A counterbalance cylinder hangs on one overhung pin at a robot's column. Distances count outward from the column's boss face. The boss has a bore of Ø75 mm, 115 mm deep, with an M16 thread in its floor. A spacer fills the first 38 mm outside; then comes a spherical roller bearing, 75 x 115 x 40 mm, and the cylinder's Ø115 mm bearing bore runs on to 113 mm. The cylinder pulls across the pin with up to 105 kN at 58 mm. The bearing would let the barrel, with its heavy accumulator on top, roll over about its own length, and the pin has to prevent that with a PTFE strip of 1.5 x 5.6 mm. Under load the pin tilts by about 3.5 mrad. Yearly need: 150.

Bending at the boss face decides: 105 kN x 58 mm on a Ø75 mm section with a 17.5 mm hole is 148 MPa. Quenched and tempered 42CrMo4 bears that with a wide margin. The pin is turned, and its shank ground to Ø74.98 mm.

The shank sits 110 mm deep in the boss and ends 5 mm short of its floor, so one long M16 screw through the middle clamps bearing ring and spacer against the boss. A collar of Ø82 mm presses on the inner ring only.

Outside it a disc of Ø113.5 mm stands inside the cylinder's bore. Its groove holds the PTFE strip with 0.35 mm of play, about 40 mm from the bearing's middle. A tilt of 3.5 mrad moves it by 0.14 mm there, so the pin can bend freely, but the barrel can't roll over as long as the strip is in place.

The groove's depth keeps it there. With a disc of Ø112 mm the groove would be only 0.35 mm deep, no more than the play, so the strip could lift out and leave the barrel to lean on the disc's steel edge. At Ø113.5 mm, with the groove's floor at Ø111.3 mm, the groove is 1.1 mm deep and still holds the strip by 0.4 mm when all the play, 0.7 mm, gathers on one side. The centred disc is 0.75 mm clear of the bore, more than the strip's play, so the strip touches first.

CAD program (CadQuery, mm):

```python
"""Pivot pin. z points outward from the boss; z = 0 is the collar's face on the bearing's inner ring, 78 mm outside the boss face."""

import math
import cadquery as cq

CLEAR = {4: 4.5, 5: 5.5, 6: 6.6, 8: 9, 10: 11, 12: 13.5, 16: 17.5, 20: 22, 24: 26}
CYLINDER_PLANE = 320
PIVOT_BEARING = (75, 115, 40)  # spherical roller bearing 24015: the overhung pin at the cylinder's rear tilts by 3.5 mrad, and it allows 8
BOSS_FACE = 262
PIVOT_SEAT = 115
PIVOT_PIN_R = PIVOT_BEARING[0] / 2 - 0.01  # ground
HALF_PIVOT = PIVOT_BEARING[2] / 2
PIVOT_PIN_END = BOSS_FACE - PIVOT_SEAT + 5 - CYLINDER_PLANE - HALF_PIVOT
PIVOT_PIN = [(CLEAR[16] / 2, 17, 0.5), (14, 17), (14, 28, 0.5), (56.75, 28, 1), (56.75, 12, 0.5), (41, 12), (41, 0, 0.5), (PIVOT_PIN_R, 0), (PIVOT_PIN_R, PIVOT_PIN_END, 1), (CLEAR[16] / 2, PIVOT_PIN_END, 0.5)]
GUIDE_STRIP, GUIDE_PLAY, GUIDE_Z = (1.5, 5.6), 0.35, 17
PIVOT_PIN_GROOVE = (PIVOT_BEARING[1] / 2 - GUIDE_PLAY - GUIDE_STRIP[0], GUIDE_Z, GUIDE_Z + GUIDE_STRIP[1])  # 1.1 deep in the disc, more than twice the play, so that the strip can't lift out


def chamfered(section):
    points = []
    for k, (r, z, *edge) in enumerate(section):
        if not edge:
            points.append((r, z))
            continue
        for other in (section[k - 1], section[(k + 1) % len(section)]):
            share = edge[0] / math.dist(other[:2], (r, z))
            points.append((r + (other[0] - r) * share, z + (other[1] - z) * share))
    return points


def turned(section):
    """A half section (radius, z, chamfer) revolved about z."""
    return cq.Workplane("XZ").polyline(chamfered(section)).close().revolve(360, (0, 0, 0), (0, 1, 0))


def band(r0, r1, z0, z1):
    return cq.Workplane("XY", origin=(0, 0, z0)).circle(r1).circle(r0).extrude(z1 - z0)


r, z0, z1 = PIVOT_PIN_GROOVE
result = turned(PIVOT_PIN).cut(band(r, 200, z0, z1))
```
